The lower of two coaxial stage knobs on a microscope moves the specimen 76 mm sideways. This part runs up from that knob, through a hollow brass post, to a brass rack above.

Datum: the post's upper end, 9.4 mm across.
- Post: bore 4.0 mm, reaching 61.3 mm down.
- Rack: module 0.5, cut for a right-hand helix of 20 degrees, from 0.2 to 3.2 mm above the datum. Its pitch line is 4.26 mm from the axis.
- The toothed end turns in a 10 mm pocket with its roof 3.2 mm up. It is put in from below, before the post.
- Knob: bore 4.0 mm, from 61.8 to 85.3 mm down, with an M3 set screw at 74.3 mm.
- A spring washer between post and knob pulls down with 15 N.
- Worst torque: 0.2 N m, against the stop.
- Greased, indoors, occasional drips.
- 5,000 a year.

The part must be thin enough for a 4 mm bore and still carry 0.2 N m into small teeth, so I make shaft and pinion from one piece of C45 steel.

At the given distance the pinion has 16 teeth. It is 9.5 mm across and so passes into the 10 mm pocket from below. A turn moves the specimen 2 x 3.14 x 4.26 = 27 mm, and the whole travel takes just under three turns. Against the stop the teeth carry 200 / 4.26 = 47 N. With 2.8 mm of width in mesh that is about 47 / (2.8 x 0.5 x 0.3) = 112 MPa, well within this steel.

The pinion's lower face rests on the post's end, where the washer holds it in normal use. It is 3 mm wide, which leaves 0.2 mm under the roof.

The shaft is 3.9 mm thick, with 0.1 mm of play in the post. It is about twenty times as long as it is thick, so it is turned against a centre. Blackening and grease protect it; how well they resist drips has to be tested.

CAD program (FreeCAD, mm):

```python
"""Control axle. z points up; the brief's datum, the post's upper end, is at z = 8.3."""

import FreeCAD as App
import Part
from FreeCAD import Vector
from math import acos, atan, cos, degrees, pi, radians, sin, tan

UP = Vector(0, 0, 1)
BACKLASH = 0.04
CROSS_PINION = (0.5, 16, 20)  # module, teeth, helix
AXLE = [(3.9, -72), (3.9, 8.3), (9.5, 8.3), (9.5, 11.3)]  # diameter, z


def polar(r, angle, z):
    return Vector(r * cos(radians(angle)), r * sin(radians(angle)), z)


def toothed(gear, z, width, turn=0):
    """An involute gear with a tooth at the angle turn, half way up."""
    module, teeth, helix = gear
    pitch = module * teeth / 2 / cos(radians(helix))
    slope = tan(radians(20)) / cos(radians(helix))
    base, tip, root = pitch * cos(atan(slope)), pitch + module, pitch - module * 1.25
    at_base = pi / 2 / teeth - BACKLASH / 2 / pitch + slope - atan(slope)
    twist, low = degrees(width * tan(radians(helix)) / pitch), max(base, root)

    def flank(r, side, k):
        roll = acos(min(base / r, 1))
        return polar(r, turn - twist / 2 + 360 * k / teeth + side * degrees(at_base - tan(roll) + roll), z)

    edges = []
    for k in range(teeth):
        middle = (low + tip) / 2
        edges += [
            Part.LineSegment(flank(root, -1, k), flank(low, -1, k)).toShape(),
            Part.Arc(flank(low, -1, k), flank(middle, -1, k), flank(tip, -1, k)).toShape(),
            Part.LineSegment(flank(tip, -1, k), flank(tip, 1, k)).toShape(),
            Part.Arc(flank(tip, 1, k), flank(middle, 1, k), flank(low, 1, k)).toShape(),
            Part.LineSegment(flank(low, 1, k), flank(root, 1, k)).toShape(),
            Part.LineSegment(flank(root, 1, k), flank(root, -1, (k + 1) % teeth)).toShape(),
        ]

    # Sweep straight up, turned by a helix
    spine = Part.Wire([Part.makeLine(Vector(0, 0, z), Vector(0, 0, z + width))])
    guide = Part.makeHelix(width * 360 / twist, width, 1)
    guide.translate(Vector(0, 0, z))
    sweep = Part.BRepOffsetAPI.MakePipeShell(spine)
    sweep.setAuxiliarySpine(Part.Wire(guide.Edges), True, 0)
    sweep.add(Part.Wire(edges))
    sweep.build()
    sweep.makeSolid()
    return sweep.shape()


gear = CROSS_PINION
turn = -1

d = max(p[0] for p in AXLE)
z0, z1 = [p[1] for p in AXLE if p[0] == d]

shaft_d, bottom = AXLE[0]
shaft = Part.makeCylinder(shaft_d / 2, z0 - bottom, Vector(0, 0, bottom))

# The head trims the tips of the teeth; its seam lies in a gap between two teeth
head = Part.makeCylinder(d / 2, z1 - z0, Vector(0, 0, z0))
head = head.rotated(Vector(0, 0, 0), UP, turn + 180 / gear[1])
pinion = toothed(gear, z0, z1 - z0, turn).common(head)

result = shaft.fuse(pinion)
Part.show(result)
```
